We need one hinge pin for four joints in a circuit breaker's mechanism, 16,000 a year. Three of the joints connect the pole shaft's arms to the insulating links that move the contacts; the fourth connects two steel links to the trip latch.

All four joints are built alike. A middle plate 8 mm thick lies between two steel plates of 4, with 0.2 of play on each side of it, so the stack measures 16.4. All holes are 8.00, and the plates turn on the pin through up to about 68° per operation, for 10,000 operations, with grease.

The worst load is a short circuit: we estimate 17 kN from the middle plate, shared by the outer two.

At the poles the joint swings into a pocket of the case that is at least 25.6 wide, centred on the middle plate. There the pin goes in from the left, and whatever secures its other end must be fitted from the front. It must not work loose under the blows of switching.

The pin must carry 17 kN in double shear and still turn freely after 10,000 operations.

**Strength.** The shank is 7.94 mm, 0.06 under the holes. Shear is 17,000/(2 x 49.5) = 172 MPa. Bending is the harder case: 8,500 N x 4.2 mm/49 mm³ gives about 730 MPa, taken as a simple beam. Soft wire would bend, so the pin is 16MnCr5, case hardened, which also resists wear. It is ground after hardening for the fit.

**Holding it in.** A head 11 across and 1.5 thick stops one end. At the other, a groove 7 in diameter takes an E-clip, which is pushed on from the front. The groove starts 16.6 from the head and leaves the 16.4 stack 0.2 of play, so the plates are not clamped.

**Length.** The pin is 20.6 long overall and stays at least 2 mm clear of the pocket's walls.

**Process.** Head and shank suit cold heading, and 16,000 a year justify its tools. Both ends are chamfered by 0.4.

The model, in OpenSCAD:

```openscad
// Short pin.

$fn = 96;

PLAY = 0.2;  // between plates that turn side by side
FIT = 0.06;
CLIP_T = 0.9;  // thickness of the DIN 6799 clip for PIN_GROOVE
LINK_T = 4;
CORE_T = 8;
PIN_D = 8;
PIN_HEAD = [11, 1.5];  // diameter and thickness
PIN_GROOVE = 7;
INNER_X = CORE_T / 2 + PLAY;
SHORT_GRIP = 2 * (INNER_X + LINK_T) + PLAY;

grip = SHORT_GRIP;
beyond = 2.5;
lead = 0.4;  // chamfer at both ends

shank = PIN_D - FIT;
groove_end = grip + CLIP_T + 0.05;
end = grip + beyond;

// The profile of the turned pin, as (radius, z)
rotate_extrude()
    polygon([
        [0, -PIN_HEAD[1]],
        [PIN_HEAD[0] / 2 - lead, -PIN_HEAD[1]],
        [PIN_HEAD[0] / 2, -PIN_HEAD[1] + lead],
        [PIN_HEAD[0] / 2, 0],
        [shank / 2, 0],
        [shank / 2, grip],
        [PIN_GROOVE / 2, grip],
        [PIN_GROOVE / 2, groove_end],
        [shank / 2, groove_end],
        [shank / 2, end - lead],
        [shank / 2 - lead, end],
        [0, end]
    ]);
```
